Staples are stored, guided and let out one by one in this channel, which swings on the hinge of a pocket stapler. In mm from the hinge axis, x forward, z up:

- No. 10 strip: 9.4 wide, 4.8 high, wire 0.5 along x; front at x = 73.5. Staples left must be visible.
- Blade: 9.3 by 0.45, descends at x = 73.3 and re-enters from above after loading.
- Pusher lugs: 10.6 across, z = −0.7 to 0.7, running from x = 4.8 to 51.5.
- Pin: 2.8 diameter.
- Base cheeks: 11.0 apart, each with a slot 1.3 wide at x = 26 that stops upward swing at z = −1.5.
- Lift spring: 3.8 inside, below x = 16.
- Cover: 9.4 wide. Its dimples, 0.5 high, latch at x = 50.5, z = 4.05. Its spurs pass x = −3.65, z = −0.85 when nearly open, and must be held there. Its tongue, 3.0 wide, crosses the front at z = 3.6.
- Yearly need: 500,000.

A folded channel 9.6 mm wide inside gives the strip 0.1 mm a side. I use 0.6 mm DC01 from a progressive die, case-hardened because staples and blade rub in the chute and parts of the walls act as springs.

Two tabs folded across the front stop the strip. The floor ends 0.7 mm behind them, so one 0.5 mm staple passes and two cannot. The tabs are notched for the cover's tongue, and flares beside the notch lead the blade back in.

Slots 2 mm high guide the lugs, and an oval window of 4.6 by 1.7 mm near the nose shows the last staples. Ears on the walls carry the eyes for the dimples and lean outward at the top to ease shutting.

Behind the floor the walls run on as free tails, each with an inward pip 0.25 mm high. The spurs snap past the pips and hold the top open. Lanced side tabs reach into the cheeks' slots, and a boss below centres the spring.

The model, in FreeCAD:

```python
"""Magazine."""

import FreeCAD as App
import Part
from FreeCAD import Vector
from math import cos, radians, sin, tan

PIN_D = 2.8
PIVOT_D = PIN_D + 0.2
STAPLE_W = 9.4
MAG_T, MAG_R = 0.6, 0.3
CHANNEL_HALF = STAPLE_W / 2 + 0.1  # takes No. 10 staples
MAG_HALF = CHANNEL_HALF + MAG_T
MAG_UNDER = -4.4
MAG_REAR, FLOOR_FROM = -4.8, 4  # behind the floor the walls are springy tails
MAG_FLOOR = MAG_UNDER + MAG_T
FRONT, EXIT_GAP = 73.6, 0.7  # inside of the front wall, and the gap behind it
WALL_HIGH, WALL_LOW, WALL_STEP, GUIDE_FROM, GUIDE_TOP = 3.2, 1.05, 52.8, 72.2, 4.2
SLOT_FROM, SLOT_TO, SLOT_W = 5.5, 50.8, 2.0
SIGHT_AT, SIGHT_L, SIGHT_W = (69.8, -1.2), 4.6, 1.7
STOP_X, STOP_UP, STOP_H, STOP_L = 26, -2.15, 1.3, 1.1  # a lanced tab that runs in the cheek's slot
EYE_AT, EYE_L, EYE_W = (50.5, 4.05), 2.2, 1.4  # in an ear of each wall; a dimple of the cover snaps into it
EAR_FROM, EAR_KNEE = 46, 5.7  # flared above the knee, so that the top shuts more easily than it opens
PIP_AT, PIP_D, PIP_H = (-3.65, -0.85), 0.6, 0.25  # on each tail; the cover's spur snaps past it and holds the top open
TAB_GAP, SEAT_HALF = 0.2, 2.2  # between the front tabs, and the notch for the cover's tongue
FLARE, FLARE_FROM, FLARE_L, FLARE_HALF, FLARE_R = 15, 4.5, 1.7, 4.1, 0.6  # leads the blade in when the top is shut
MAG_TAIL = [(FLOOR_FROM, MAG_UNDER), (FLOOR_FROM, -2.8, 0.6), (MAG_REAR, -2.8, 1.5), (MAG_REAR, WALL_HIGH, 2.5), (EAR_FROM, WALL_HIGH, 1.5)]
MAG_WALL = [(WALL_STEP, WALL_LOW, 0.8), (GUIDE_FROM, WALL_LOW, 0.6), (GUIDE_FROM, GUIDE_TOP, 0.3)]
LIFT_X = 16
BOSS_D, BOSS_H = 2.2, 0.6
TONGUE_Z = 3.6

XY = App.Rotation()
XZ = App.Rotation(Vector(1, 0, 0), 90)  # normal to -y
YZ = App.Rotation(Vector(1, 1, 1), 120)  # normal to +x


def rounded(corners):
    """The face inside an outline."""
    points = [Vector(c[0], c[1], 0) for c in corners]
    ends, edges = [], []
    for i, (x, y, *radius) in enumerate(corners):
        point = points[i]
        if not radius:
            ends.append((point, point))
            continue
        r = radius[0]
        before = (points[i - 1] - point).normalize()
        after = (points[(i + 1) % len(points)] - point).normalize()
        half = before.getAngle(after) / 2
        start, end = point + before * (r / tan(half)), point + after * (r / tan(half))
        middle = point + (before + after).normalize() * (r / sin(half) - r)
        edges.append(Part.Arc(start, middle, end).toShape())
        ends.append((start, end))
    for i in range(len(ends)):
        edges.append(Part.LineSegment(ends[i - 1][1], ends[i][0]).toShape())
    return Part.Face(Part.Wire(Part.sortEdges(edges)[0]))


def slot(x, y, length, width):
    """The face of a slot with round ends, centred on x, y."""
    r = width / 2
    a = length / 2 - r
    edges = [
        Part.LineSegment(Vector(x - a, y - r, 0), Vector(x + a, y - r, 0)),
        Part.Arc(Vector(x + a, y - r, 0), Vector(x + a + r, y, 0), Vector(x + a, y + r, 0)),
        Part.LineSegment(Vector(x + a, y + r, 0), Vector(x - a, y + r, 0)),
        Part.Arc(Vector(x - a, y + r, 0), Vector(x - a - r, y, 0), Vector(x - a, y - r, 0)),
    ]
    return Part.Face(Part.Wire([e.toShape() for e in edges]))


def extruded(section, origin, plane, length):
    """The solid of a section laid in a plane through origin, extruded along the plane's normal."""
    solid = section.extrude(Vector(0, 0, length))
    solid.Placement = App.Placement(Vector(*origin), plane)
    return solid


def mirrored(shape):
    """The same shape on the other side of the magazine."""
    return shape.mirror(Vector(0, 0, 0), Vector(0, 1, 0))


def channel(half, under, top, t, r):
    """The section of a folded U."""
    return rounded([(-half, top), (-half, under, r + t), (half, under, r + t), (half, top),
                    (half - t, top), (half - t, under + t, r), (t - half, under + t, r), (t - half, top)])


def emboss(point, direction, d, h, t):
    """A round boss with walls at 45 degrees, raised from the sheet's face at point, and the pit behind it."""
    point, direction = Vector(*point), Vector(*direction)
    boss = Part.makeCone(d / 2 + h, d / 2, h, point, direction)
    return boss, Part.makeCone(d / 2 + h, d / 2, h, point - direction * t, direction)


def flare(middle, foot, knee):
    """The section of an upright of the magazine that leans outward above its knee."""
    half, lean = MAG_T / 2, radians(FLARE)
    tip = (middle + FLARE_L * sin(lean), knee + FLARE_L * cos(lean))
    dx, dy, miter = half * cos(lean), half * sin(lean), half * tan(lean / 2)
    return rounded([(middle - half, foot), (middle - half, knee + miter, FLARE_R + MAG_T),
                    (tip[0] - dx, tip[1] + dy), (tip[0] + dx, tip[1] - dy),
                    (middle + half, knee - miter, FLARE_R), (middle + half, foot)])


bend_top, nose, ear_top = MAG_FLOOR + MAG_R, FRONT + MAG_T, EAR_KNEE - 0.3
magazine = extruded(channel(MAG_HALF, MAG_UNDER, EAR_KNEE, MAG_T, MAG_R),
                    (MAG_REAR, 0, 0), YZ, FRONT - EXIT_GAP - MAG_REAR)

# Front tabs, folded in from the walls
tab = extruded(
    rounded([(GUIDE_FROM, MAG_HALF), (nose, MAG_HALF, MAG_R + MAG_T), (nose, TAB_GAP / 2), (FRONT, TAB_GAP / 2),
             (FRONT, CHANNEL_HALF, MAG_R), (GUIDE_FROM, CHANNEL_HALF)]),
    (0, 0, bend_top), XY, GUIDE_TOP - bend_top)
tab_foot = Part.makeBox(MAG_T, CHANNEL_HALF - MAG_R - TAB_GAP / 2, bend_top - MAG_UNDER,
                        Vector(FRONT, TAB_GAP / 2, MAG_UNDER))
tab = tab.fuse(tab_foot)
magazine = magazine.fuse(tab).fuse(mirrored(tab))

# seat of the cover's tongue
seat = Part.makeBox(4 * MAG_T, 2 * SEAT_HALF, GUIDE_TOP, Vector(FRONT - 2 * MAG_T, -SEAT_HALF, TONGUE_Z))
magazine = magazine.cut(seat)

reach = MAG_HALF + 1
side_view = extruded(
    rounded([*MAG_TAIL, (EAR_FROM, ear_top), (WALL_STEP, ear_top), *MAG_WALL, (nose, GUIDE_TOP), (nose, MAG_UNDER)]),
    (0, reach, 0), XZ, 2 * reach)
magazine = magazine.common(side_view)

openings = [Part.makeCylinder(PIVOT_D / 2, 2 * reach, Vector(0, reach, 0), Vector(0, -1, 0))]
for section in (
    slot((SLOT_FROM + SLOT_TO) / 2, 0, SLOT_TO - SLOT_FROM + SLOT_W, SLOT_W),
    slot(*SIGHT_AT, SIGHT_L, SIGHT_W),
    slot(*EYE_AT, EYE_L, EYE_W),
):
    openings.append(extruded(section, (0, reach, 0), XZ, 2 * reach))
for opening in openings:
    magazine = magazine.cut(opening)

front_flare = extruded(flare(FRONT + MAG_T / 2, TONGUE_Z, FLARE_FROM),
                       (0, FLARE_HALF, 0), XZ, FLARE_HALF - SEAT_HALF)
ear_flare = extruded(flare(MAG_HALF - MAG_T / 2, ear_top, EAR_KNEE),
                     (EAR_FROM, 0, 0), YZ, WALL_STEP - EAR_FROM)
uprights = Part.makeCompound([front_flare, ear_flare])
magazine = magazine.fuse(uprights).fuse(mirrored(uprights))

forms = [emboss((LIFT_X, 0, MAG_UNDER), (0, 0, -1), BOSS_D, BOSS_H, MAG_T)]
forms += [emboss((PIP_AT[0], side * CHANNEL_HALF, PIP_AT[1]), (0, -side, 0), PIP_D, PIP_H, MAG_T) for side in (-1, 1)]
for raised, pit in forms:
    magazine = magazine.fuse(raised).cut(pit)

# stop tabs, lanced from the walls
magazine = magazine.cut(
    Part.makeBox(STOP_L, 2 * MAG_HALF, STOP_H, Vector(STOP_X, -MAG_HALF, STOP_UP - STOP_H / 2))
)
for side in (-1, 1):
    middle = side * (MAG_HALF + (STOP_L - MAG_T) / 2)
    stop = Part.makeBox(MAG_T, STOP_L, STOP_H,
                        Vector(STOP_X - MAG_T / 2, middle - STOP_L / 2, STOP_UP - STOP_H / 2))
    magazine = magazine.fuse(stop)

result = magazine.removeSplitter()
Part.show(result)
```
